In a stator wound tooth by tooth, something must keep each coil side off the iron and off the next coil, which may belong to another phase of a 200 V class winding. Measured from the motor's axis, the tooth is 11 mm wide, its tip's underside lies at radius 42.5 and the slot's floor starts at 53; the neighbour's share of the slot begins 15° from the tooth's middle line, the stack is 33 mm long, and the former at each end has straight sides for 2.5 mm before they round off. The coil is wound after this part is in place, creepage to the iron must be at least 2.5 mm, and with two to a tooth 480,000 are needed a year.

Slot room is copper room, so the insulation has to be thin: 0.25 mm polyester film faced with aramid paper, die-cut flat and creased hot.

It follows the slot's floor, the tooth's flank and the underside of the tip, with 0.03 mm of play to the iron. A flap continues from each end. Both stay open for winding and are then folded over the coil, where they overlap between radii 46 and 53. There, two layers from each coil put four between neighbouring phases.

The film is 38 mm long and stands 2.5 mm out of the stack at each end. With its own thickness that gives 2.75 mm of creepage. It stops where the former's sides begin to round, so the wire doesn't crease it there. Bends have an outside radius of 0.5 mm. The film is the same from end to end, so one shape turned over serves both sides of a tooth.

The model, in CadQuery:

```python
"""Slot film. It lines one side of the tooth along x, about the middle of the stack; its flaps are folded over the coil after winding."""

from math import cos, radians, sin, tan
import cadquery as cq

TEETH = 12
SHEET = 0.5
SHEETS = 66
STACK = SHEET * SHEETS
TOOTH_W = 11
TOOTH_TIP = 42.5
TOOTH_ROOT = 53
SLOT_FILM, FILM_PLAY, FILM_OUT, FILM_FLAPS = 0.25, 0.03, 2.5, (46, 53)  # the flaps end at these radii


def turned(point, angle):
    a = radians(angle)
    return point[0] * cos(a) - point[1] * sin(a), point[0] * sin(a) + point[1] * cos(a)


def lean(height, angle):
    return height * tan(radians(angle))


HALF_SLOT = 180 / TEETH


def slot_side(x, gap):
    """How far from its own axis a tooth's share of the slot reaches at x, less a gap."""
    return lean(x, HALF_SLOT) - gap / cos(radians(HALF_SLOT))


def film_face(depth):
    """A face of the slot film, at a depth under its outside: inner flap, slot floor, tooth flank, tooth tip and outer flap."""
    inset = FILM_PLAY + depth
    tip, root, flank, under, radius = TOOTH_TIP + inset, TOOTH_ROOT - inset, TOOTH_W / 2 + inset, inset + SLOT_FILM + FILM_PLAY, 2 * SLOT_FILM - depth
    return [turned((FILM_FLAPS[0], -under), HALF_SLOT), (root, slot_side(root, under), radius), (root, flank, radius), (tip, flank, radius), (tip, slot_side(tip, inset), radius), turned((FILM_FLAPS[1], -inset), HALF_SLOT)]


corners = film_face(0) + film_face(SLOT_FILM)[::-1]
film = cq.Workplane("XY").polyline([c[:2] for c in corners]).close().extrude(STACK / 2 + FILM_OUT, both=True)

# a third number rounds that corner
for x, y, radius in (c for c in corners if len(c) > 2):
    film = film.edges("|Z").edges(cq.selectors.NearestToPointSelector((x, y, 0))).fillet(radius)

result = film
```
